The underside of a small walking robot is a battery box that pupils open at every charge. Design its cover. Datum: x across, y rearward, z = 0 on the box's underside, z up.
- Box outline: 43 x 78 mm centred on the datum, front corners cut by 5 mm, an 8 mm square column at each rear corner reaching y = 43.5. Walls 2.1 mm at the sides and 5.3 mm at the ends.
- Each side wall has a finger notch, y = -20 to 0 and 14.4 mm high, with its front edge undercut by 3 mm at 45°. It should not stay open.
- Brass M2 inserts at (±17.5, 39.5).
- Behind the box there is room to slide back 3.6 mm.
- Two 45 g cells lie on it, from z = 0.4 up.
- The robot, 8 N, must rest on the cover; neighbouring parts reach down to z = -1.2.
- Opening needs a screwdriver. Classroom use, 20 a year.

The cover has to be the lowest thing on the robot, so its plate is 1.8 mm thick and stands 0.6 mm below the neighbours. It follows the box's outline, so the weight goes straight into the walls.

Only the rear has inserts. The front is held by a lug on each side, 2.3 mm thick, that enters the finger notch and slides 3.1 mm forward over the undercut edge. The 45° face prints without support. The same lugs fill the notches but for about 3 mm at the rear. Two lips, 1.5 mm high and 0.2 mm clear of the walls, guide the slide.

Two countersunk M2 screws then stop it from sliding back. Their heads have to lie flush, as the robot rests on this face. A standard M2 head is a 90° cone of 4.4 mm, and in a countersink only 4.0 mm wide it would stand 0.2 mm proud. The countersinks are therefore 4.6 mm wide, which sinks the heads by 0.1 mm. It is printed in PLA on its outer face, with lips and lugs upward.

The part in CadQuery (millimetres):

```python
"""Battery cover. Here z = 0 is its outer face, so the box's underside, the brief's datum, is at z = 1.8."""

import cadquery as cq

HEAD = 4.6  # mouth of a countersink: an M2 head is a cone of 4.4, and lies 0.1 deep in it
PLAY = 0.3  # running clearance of printed faces
LEAD_IN = 0.3
BOX_X, BOX_Y, BOX_CORNER, BOX_WALL, COVER = 21.5, 39.0, 5.0, 2.1, 1.8
EAR, EAR_AT = 8.0, (17.5, 39.5)  # a column at each rear corner of the box
COVER_SCREWS = [(side * EAR_AT[0], EAR_AT[1]) for side in (-1, 1)]
COVER_HOLE = 2.2
NOTCH_Y, NOTCH_TOP, COVER_HOOK = (-20.0, 0.0), 16.2, 3.0  # finger notch in each side of the box, over whose front edge the cover hooks


def box_plate():
    ears = cq.Workplane("XY").pushPoints(COVER_SCREWS).rect(EAR, EAR).extrude(COVER)
    return (
        cq.Workplane("XY")
        .rect(2 * BOX_X, 2 * BOX_Y)
        .extrude(COVER)
        .edges("|Z and <Y")
        .chamfer(BOX_CORNER)
        .union(ears)
        .edges("|Z and >Y")
        .chamfer(1.5)
    )


def notch_lug(x, rear, top):
    """The cover's lug that shuts a finger notch, whose front edge is undercut at 45 degrees."""
    front = NOTCH_Y[0] - COVER_HOOK
    return (
        cq.Workplane("YZ", origin=(x[0], 0, 0))
        .polyline([(NOTCH_Y[0], COVER), (rear, COVER), (rear, top), (front, top), (front, COVER + COVER_HOOK)])
        .close()
        .extrude(x[1] - x[0])
        .edges("|X and >Z")
        .chamfer(2.0)
    )


def make_battery_cover():
    edge = BOX_X - BOX_WALL - 0.2
    cover = box_plate().faces("<Z").edges().chamfer(LEAD_IN)

    # Lips that locate the cover in the box
    lips = (
        cq.Workplane("XY", origin=(0, 0, COVER))
        .pushPoints([(side * (edge - 0.8), 0) for side in (-1, 1)])
        .rect(1.6, 60)
        .extrude(1.5)
    )
    cover = cover.union(lips).faces(">Z").edges().chamfer(LEAD_IN)

    # Lugs that go up into the notches and slide forward, where they carry the cover's front
    lug = notch_lug((edge, BOX_X), NOTCH_Y[1] - COVER_HOOK - PLAY, NOTCH_TOP - PLAY).translate((0, 0.1, 0))
    cover = cover.union(lug).union(lug.mirror("YZ"))

    underside = cq.Workplane(cq.Plane(origin=(0, 0, 0), xDir=(-1, 0, 0), normal=(0, 0, -1)))
    return cover.copyWorkplane(underside).pushPoints(COVER_SCREWS).cskHole(COVER_HOLE, HEAD, 90)


result = make_battery_cover()
```
